Three nested coil springs balance a robot's arm, and one piston squeezes them all. Take the outer spring's seat as datum, with forward toward the springs.

- Outer spring: 208 mm outside, 160 inside, up to 18.4 kN.
- Middle spring: 152 outside, 112 inside, up to 14.3 kN.
- Inner spring: 102 outside, 76 inside, up to 6.3 kN.

They must not rub on each other. The two smaller ones may sit up to 10 mm further forward.

A 40 mm rod pulls the piston forward. Its end stands 26 mm ahead of the datum, and an M20 × 50 screw from behind reaches 30 mm into it; the head is 30 mm across and 20 high. The housing is 216 mm wide at its narrowest, and its rear wall comes within 23 mm of the datum. It is dry inside. We need 1,500 a year.

Everything here is round and on one axis, so the piston is turned from C45 bar in steps.

Each step centres one spring from inside: 158 mm for the outer, 110 for the middle and 74 for the inner, all with 1 mm of play round them. The middle spring sits 4 mm and the inner one 8 mm forward of the datum, so each seat is the top of the next larger step.

The disc is 210 mm across and covers the outer spring with 3 mm left to the housing. It is 18 mm thick behind the datum and stops 5 mm short of the rear wall. A 33 mm counterbore sinks the screw's head below its back.

The rod enters a 40.1 mm recess, 4 mm deep, which centres it. Twenty millimetres of steel remain under the screw's head. At the root of the 74 mm hub the piston is 26 mm thick, and the three springs together bend it with about 56 MPa.

The model, in CadQuery:

```python
"""Piston."""

import cadquery as cq

CHAMFER = 0.5
PISTON_HUB = 26  # the rod's end, ahead of the outer spring's seat
START, END = -18, 30
OUTSIDE = ((210, 0), (158, 4), (110, 8), (74, END))  # steps as (diameter, up to z)

# The stepped outside, with a lead-in on the upper rim of each step
body = cq.Workplane("XY")
for d, top in OUTSIDE:
    step = (
        cq.Workplane("XY", origin=(0, 0, START))
        .circle(d / 2)
        .extrude(top - START)
        .faces(">Z")
        .edges()
        .chamfer(CHAMFER)
    )
    body = body.union(step)

# The stepped bore
body = body.faces(">Z").workplane().cboreHole(22, 40.1, END - PISTON_HUB)
body = body.faces("<Z").workplane().hole(33, 6 - START)

# Lead-ins at both ends of the narrow bore, at the upper mouth and around the underside
smallest = cq.selectors.RadiusNthSelector(0)
result = (
    body.edges(smallest)
    .chamfer(CHAMFER)
    .faces(">Z")
    .edges(smallest)
    .chamfer(CHAMFER)
    .faces("<Z")
    .edges()
    .chamfer(CHAMFER)
)
```
